- Slides out from under a robot's arm with the gripper on its front end. Datum: front end of the arm, bar drawn in.
- The gripper is fastened at 27 mm ahead of the datum, the drive's clamp at 173 mm behind it. Each takes one M3 screw along the bar's axis, which enters 6 mm.
- A guide supports the bar in the arm's first 6 mm. Travel is 110 mm outward.
- Height available: 9 mm, between the arm's underside and a belt. Guide and clamp must also go round the bar there. Just behind the guide, the flanges of the belt's idler cut the height to 7 mm.
- In use, 870 N mm of bending at the guide at full reach. A student's push of 35 N, 247 mm ahead of the guide, comes on top, and mustn't leave a bend.
- Classroom air, no oil. Yearly need: 100.

27 and 173 mm add up to 200 mm between the fastenings, so that is the length.

Height is scarce. A flat bar, 8 wide and 5 high, leaves 4 mm for the guide's floor and the clearances. Over the idler it leaves 2 mm, for clearance alone. Its section modulus is 8 × 5² / 6 = 33 mm³. In use that means 26 MPa. The push adds 35 × 247 = 8,650 N mm, which makes about 290 MPa in all.

Cold-drawn stainless 304 has a proof stress of 400 MPa or more, so the bar springs back. It also comes straight and smooth enough to slide as bought, and doesn't rust without oil. So it is sawn to length and tapped M3, 8 mm deep, in both ends. The flat shape keeps the gripper from turning about the bar without a key.

CAD program (OpenSCAD, mm):

```openscad
// Slide bar; x runs rearward from its front end, which lies 27 mm ahead of the arm's.

$fn = 96;

BAR_W = 8;
BAR_T = 5;
BAR_L = 200;
BAR_TAPPED = 8;
TAPPED_D = 3;
eps = 0.01;

// A hole along x from x0 to x1.
module hole(d, x0, x1) {
    translate([x0, 0, 0])
        rotate([0, 90, 0])
            cylinder(d = d, h = x1 - x0);
}

difference() {
    translate([0, -BAR_W / 2, -BAR_T / 2])
        cube([BAR_L, BAR_W, BAR_T]);
    hole(TAPPED_D, -eps, BAR_TAPPED);
    hole(TAPPED_D, BAR_L - BAR_TAPPED, BAR_L + eps);
}
```
